This is the outside plate of a toy dinosaur's leg, which swings 10 degrees each way on a 12.6 mm journal at the hip. Positions are in mm from the hip axis (forward, up): the plate lies flat against the leg's inner plate; both enter a slot, 26 mm long and 5.92 wide, in a 3 mm foot plate, centred at (-5, -88.9) and falling 7 degrees forward; two bars, 5 by 3, cross beneath it at (-13, -92.4) and (1.4, -94.2); and an outside rib has two tenons, 9 by 3, at (-13.8, -10.1) and (1, -29), on a line falling 52 degrees forward. It must hide a crank slot, 19.4 by 8.4, centred at (-28, 0). A child's push of 30 N fore or aft at the sole, 104 below the hip, is shared by both plates. Customers assemble it by hand without glue, from parts 2.8 to 3.2 thick, and we need 80,000 a year.

The leg is flat and has to grip its neighbours without glue, so I cut it by laser from 3 mm plywood, whose crossed grain keeps the slots from splitting. The hip hole is 12.9 mm, for 0.3 of play on the journal. All other openings are 0.08 shorter than what goes through them, but 3.2 mm wide, to let in the thickest sheet: at 0.08 under 3 mm they would be 0.28 too narrow for it. Bumps 0.3 high leave 2.6 mm between them, and crush to grip thin sheet too. The rib and the bars also pass through the inner plate, and the bars through the toes, so I ask the designers of those pieces for the same width and bumps. Two plates of 3.2 mm are 0.48 too thick for the foot plate's slot, so I ask its designer to make it 6.4 mm wide, with bumps 0.5 high, as two thin plates would otherwise have 0.8 of play in it.

The thigh is broad enough to reach past the crank slot. The shank narrows to about 13 mm, but bending is worst at the hock, which is 15 mm wide and 52 mm above the sole. There, this plate's 15 N gives 15 × 52/(3 × 15²/6) = 7 MPa, a fraction of what plywood bears, so the shape can follow the animal.

At the ankle the plate stands on the foot plate with a shoulder, and a 26 mm tenon goes through. It reaches 7.5 mm below the foot plate, which leaves 2.9 mm of wood under the cross bars that pin it.

The part in CadQuery (millimetres):

```python
"""Outer leg. X runs forward and Y up, from a point 103.5 below the hip axis; Z = 0 is the middle of the sheet."""

from math import sqrt
import cadquery as cq

PLY = 3
PLY_SCATTER = 0.2  # sheet comes from 2.8 to 3.2, and mortises are wide enough for the thickest
GRIP = 0.08  # mortises are this much shorter than their tenons
EASE = 0.7  # radius at the corners of a tenon
NIB, NIB_R = 0.3, 2  # a bump on each flank crushes, and grips thin sheet
HIP_Z = 103.5
HIP_HOLE = 12.9
THIGH_OUTER = [(-14, 68), (-20.5, 76.5), (-31.5, 85.5), (-40, 94), (-43, 104), (-38.5, 114), (-29, 122), (-17, 126.5), (-5.5, 122.5), (5, 112.5), (13.5, 95.5), (16, 76),
               (13.5, 63), (7.5, 56.5), (0.5, 51.5), (-7, 43.5), (-11, 35), (-7.5, 27), (0, 23.5), (8, 21.5), (10.5, 18), (10.5, 10)]
SHANK = [(-21, 12), (-21.5, 24.5), (-25, 32), (-28, 40), (-27.5, 45), (-21, 51.5), (-15, 57)]
CALF = [(-15, 57), (-15.5, 62.5), (-14, 68)]
THIGH_RIB_AT = (-31, 115.5)
THIGH_RIB_SLOPE = 52
THIGH_TENONS, THIGH_TENON = (28, 52), 9
DECK_Z, DECK_SLOPE = 14, 7
DECK_ON_LEG = cq.Plane(cq.Location((0, DECK_Z, 0), (0, 0, 1), -DECK_SLOPE))
ANKLE_A, ANKLE_TENON = -5, 26
FOOT_BARS, FOOT_BAR_C, FOOT_BAR_W = (-12.5, 2), -4.5, 5


def mortise(plane, at, length):
    """The cutter of a closed, tight hole for a tenon, with a low bump on each flank."""
    end, flank = (length - GRIP) / 2, (PLY + PLY_SCATTER) / 2
    half, crest = sqrt(2 * NIB_R * NIB - NIB ** 2), flank - NIB
    return (
        cq.Workplane(plane)
        .center(*at)
        .moveTo(-end, -flank)
        .lineTo(-half, -flank)
        .threePointArc((0, -crest), (half, -flank))
        .lineTo(end, -flank)
        .lineTo(end, flank)
        .lineTo(half, flank)
        .threePointArc((0, crest), (-half, flank))
        .lineTo(-end, flank)
        .close()
        .extrude(PLY, both=True)
    )


def tenon(plane, at, width, length):
    """A tenon with eased corners."""
    return cq.Workplane(plane).center(*at).box(width, length, PLY).edges("|Z").fillet(EASE)


def leg_plate(thigh):
    """Thigh, shank and instep, with the tenon that goes through the foot's deck."""
    leg = (
        cq.Workplane("XY")
        .spline(thigh)
        .lineTo(*SHANK[0])
        .spline(SHANK[1:], includeCurrent=True)
        .spline(CALF[1:], includeCurrent=True)
        .close()
        .moveTo(0, HIP_Z)
        .circle(HIP_HOLE / 2)
        .extrude(PLY / 2, both=True)
    )
    below_deck = cq.Workplane(DECK_ON_LEG).center(0, PLY / 2 - 10).box(80, 20, 2 * PLY)
    leg = leg.cut(below_deck).union(tenon(DECK_ON_LEG, (ANKLE_A, -3), ANKLE_TENON, 12))
    for a in FOOT_BARS:
        leg = leg.cut(mortise(DECK_ON_LEG, (a, FOOT_BAR_C), FOOT_BAR_W))

    thigh_rib = cq.Plane(cq.Location((*THIGH_RIB_AT, 0), (0, 0, 1), -THIGH_RIB_SLOPE))
    for along in THIGH_TENONS:
        leg = leg.cut(mortise(thigh_rib, (along, 0), THIGH_TENON))
    return leg


result = leg_plate(THIGH_OUTER)
```
